- Keeps a flat wall off one rotor of a toy quadcopter when it drifts against it. The four arms stand at 90°, each with its own guard.
- Datum: rotor axis, z = 0 on the arm's deck, x outward.
- Deck: flat to about 8 mm from the axis, with a 5 mm boss at the same level at x = 12. Two 2.5 mm holes at x = 0.5, y = ±7.3. At x = 12 a 1.85 mm hole, with a 1.35 mm pilot below it from z = −5.9 to −11.
- A bearing hood of 4.4 mm radius stands up through the deck on the axis. Inboard it runs on, slightly widening, into the motor's cap, which has a radius of 6.6 mm about x = −10.4.
- Blades sweep a radius of 68 mm. Their undersides are at z = 13 near the hub and 19.5 at the tip.
- Nothing may reach beyond 100 mm from the axis.
- Every gram costs flight time. Owners replace it with a screwdriver.
- 400,000 a year.

Four guards share the full round, so each needs only about a quarter: an arc of 88°. Its outer radius of 80 mm leaves 9 mm between the arc and the blade tips.

For low weight it is an open frame of three spokes and an arc, in rods 2.6 x 2.8 mm with rounded edges. Moulded polypropylene lets it flex and spring back. The price is softness: from an estimated 3 N, still to be tested, the rods bend up to the blades.

The rods start level with the deck and rise 11 to 13 mm toward the arc. That brings the arc near the blades' height, while the spokes pass 8 to 10 mm under the tips.

Two horns reach back on either side of the bearing hood and carry pegs for the 2.5 mm holes. The pegs stop the guard from turning, so a single screw at x = 12 holds it. Pockets under the root save plastic.

CAD program (CadQuery, mm):

```python
"""Guard."""

import math
import cadquery as cq

DRAFT = 1
PLAY = 0.1
LUG_X = 12
CLEAR = 1.9
CAP_TOWER_R = 4.4
GUARD_R, GUARD_ANGLE, GUARD_ROD, GUARD_H, GUARD_EDGE = 80, 44, 2.6, 2.8, 0.7
GUARD_ROOT_R, GUARD_RISE, GUARD_BOWL_X = 16.5, 13.5, -24  # the rods rise on a bowl whose axis lies inboard
GUARD_CORNER, GUARD_BLEND = 1.5, 4  # in the corners of its windows, and where the middle spoke meets the arc
GUARD_HORN, GUARD_HORN_D, GUARD_HORN_H = (0.5, 7.3), 4.6, 0.8
GUARD_PEG, GUARD_WELL = (2.4, 2.4), (3.8, 1.3)  # diameter, length
GUARD_POCKET, GUARD_POCKET_H = [(3.2, 6), (3.2, 8.6), (10.4, 10.4), (12.4, 3.8), (6, 3.2)], 1.3  # cored under the root, on each side
PLAN_H = 30


def sloped(degrees, length):
    return math.tan(math.radians(degrees)) * abs(length)


def mirrored(a, b):
    return [(a, b), (a, -b)]


def polar(r, a):
    return (r * math.cos(math.radians(a)), r * math.sin(math.radians(a)))


def guard_bowl(low, high):
    """The bowl on which the guard's rods lie, between two heights above its underside at the root."""
    start, end = GUARD_ROOT_R + 1 - GUARD_BOWL_X, GUARD_R - GUARD_BOWL_X
    far = end + 12
    run, rise = far - start, GUARD_RISE * ((far - start) / (end - start)) ** 2
    half = math.atan2(rise, run)  # half the angle of the arc, which starts level
    radius = run / math.sin(2 * half)
    mid_x, mid_z = start + radius * math.sin(half), radius * (1 - math.cos(half))
    return (
        cq.Workplane("XZ")
        .moveTo(0, low)
        .lineTo(start, low)
        .threePointArc((mid_x, low + mid_z), (far, low + rise))
        .lineTo(far, high + rise)
        .threePointArc((mid_x, high + mid_z), (start, high))
        .lineTo(0, high)
        .close()
        .revolve(360, (0, 0, 0), (0, 1, 0))
        .rotate((0, 0, 0), (0, 0, 1), 180)
        .translate((GUARD_BOWL_X, 0, 0))
    )


fan = (
    cq.Workplane("XY")
    .polyline([(0, 0), polar(2 * GUARD_R, -GUARD_ANGLE), polar(2 * GUARD_R, GUARD_ANGLE)])
    .close()
    .offset2D(GUARD_ROD / 2)
    .extrude(PLAN_H)
    .intersect(cq.Workplane("XY").circle(GUARD_R).extrude(PLAN_H))
)
window = (
    cq.Workplane("XY")
    .polyline([polar(*p) for p in ((GUARD_ROOT_R - 1.5, 0), (2 * GUARD_R, 0), (2 * GUARD_R, GUARD_ANGLE), (GUARD_ROOT_R - 1.5, GUARD_ANGLE))])
    .close()
    .offset2D(-GUARD_ROD / 2)
    .extrude(PLAN_H)
    .intersect(cq.Workplane("XY").circle(GUARD_R - GUARD_ROD).extrude(PLAN_H))
)
window = window.edges("|Z").edges("not >X").fillet(GUARD_CORNER)
window = window.edges("|Z").edges(">X").fillet(GUARD_BLEND)

x, y = GUARD_HORN
tip = polar(GUARD_ROOT_R + 2, GUARD_ANGLE + 2)
horns = (
    cq.Workplane("XY")
    .polyline([
        (x, y + GUARD_HORN_D / 2),
        (x, -y - GUARD_HORN_D / 2),
        (tip[0], -tip[1]),
        polar(GUARD_ROOT_R - 4, -GUARD_ANGLE),
        polar(GUARD_ROOT_R - 4, GUARD_ANGLE),
        tip,
    ])
    .close()
    .extrude(PLAN_H)
    .union(cq.Workplane("XY").pushPoints(mirrored(x, y)).circle(GUARD_HORN_D / 2).extrude(PLAN_H))
)
plan = (
    fan.cut(window)
    .cut(window.mirror("XZ"))
    .union(horns)
    .cut(cq.Workplane("XY").circle(CAP_TOWER_R + 0.3).extrude(PLAN_H))
)
plan = plan.edges("|Z").edges(">Y or <Y").fillet(2)

guard = guard_bowl(0, GUARD_H).intersect(plan.translate((0, 0, -5)))
walls = guard.faces().filter(lambda face: abs(face.normalAt().z) < 0.01)
guard = walls.edges("not |Z").fillet(GUARD_EDGE)

pocket = cq.Workplane("XY").polyline(GUARD_POCKET).close().extrude(GUARD_POCKET_H).edges("|Z").fillet(0.8)
guard = guard.cut(pocket).cut(pocket.mirror("XZ"))

peg_r = (GUARD_PEG[0] - PLAY) / 2
for px, py in mirrored(*GUARD_HORN):
    horn = cq.Solid.makeCone(GUARD_HORN_D / 2 - 0.5, GUARD_HORN_D / 2 - 1.2, GUARD_HORN_H, cq.Vector(px, py, GUARD_H))
    peg = cq.Solid.makeCone(peg_r, peg_r + sloped(DRAFT, GUARD_PEG[1]), GUARD_PEG[1], cq.Vector(px, py, -GUARD_PEG[1]))
    guard = guard.union(cq.Workplane(obj=horn)).union(cq.Workplane(obj=peg))

guard = (
    guard.copyWorkplane(cq.Workplane("XY", origin=(0, 0, GUARD_H)))
    .pushPoints([(LUG_X, 0)])
    .cboreHole(CLEAR, GUARD_WELL[0], GUARD_WELL[1])
)

result = guard
```
